Between the enamelled wire and the steel of a 24 V motor's winding slot there has to be insulation that survives winding and up to 130 °C. The slot is 26 mm long; its floor, 23.5 mm from the motor's axis, is 3.2 mm wide with 0.4 mm corner radii, and its flanks each lean out by 10° until it is 7.4 mm wide at 35.3 mm, where the tooth shoes begin. Each motor has 18 slots, which makes 180,000 pieces a year, and every bit of slot area is wanted for copper.

At 24 V the liner is there to stop wire from chafing on sheet edges, more than to hold off voltage. Polyester film of 0.25 mm does that and takes only about a tenth of the slot's area. It is cut flat and folded twice, into a channel.

The floor matches the slot's, and the two legs follow the 10° flanks. They are 11.6 mm long and end about 0.4 mm below the shoes, so they line nearly the whole flank without buckling against the shoes. The outside of each fold has a 0.55 mm radius, larger than the slot's 0.4 mm, so the film doesn't bind in the corner.

At 26.6 mm long, the liner stands 0.3 mm out of the stack at each end and covers the sharp edge of the last sheet.

The part in FreeCAD (millimetres):

```python
"""Slot liner."""

from math import cos, radians, sin, tan
import FreeCAD as App
import Part
from FreeCAD import Vector

TEETH = 18
SHEET_T = 0.5
SHEETS = 52
TOOTH_W = 5
SLOT_FLOOR = 23.5
LINER_T, LINER_R, LINER_OVER, LINER_LEG = 0.25, 0.3, 0.3, 11.6
STACK_L = SHEETS * SHEET_T
TOOTH_STEP = 360 / TEETH


def slope(degrees):
    return tan(radians(degrees))


def corners(shape, *points):
    """The shape's upright edges that have their middles at these points."""
    return [min(shape.Edges, key=lambda e: e.CenterOfMass.distanceToPoint(Vector(*p))) for p in points]


def slot_half_width(u):
    """From the middle of a slot to the tooth's flank, u from the axis."""
    return u * slope(TOOTH_STEP / 2) - TOOTH_W / 2 / cos(radians(TOOTH_STEP / 2))


def channel(inset):
    floor, lean = SLOT_FLOOR + inset, radians(TOOTH_STEP / 2)
    half = slot_half_width(floor) - inset / cos(lean)
    leg = LINER_LEG - inset * tan(radians(45) - lean / 2)
    return [(floor + leg * cos(lean), half + leg * sin(lean)), (floor, half), (floor, -half), (floor + leg * cos(lean), -half - leg * sin(lean))]


outside, inside = channel(0), channel(LINER_T)
half_length = STACK_L / 2 + LINER_OVER
points = [Vector(x, y, -half_length) for x, y in outside + inside[::-1]]
section = Part.Face(Part.makePolygon(points + points[:1]))
liner = section.extrude(Vector(0, 0, 2 * half_length))
liner = liner.makeFillet(LINER_R + LINER_T, corners(liner, *outside[1:3]))
liner = liner.makeFillet(LINER_R, corners(liner, *inside[1:3]))

result = liner
Part.show(result)
```
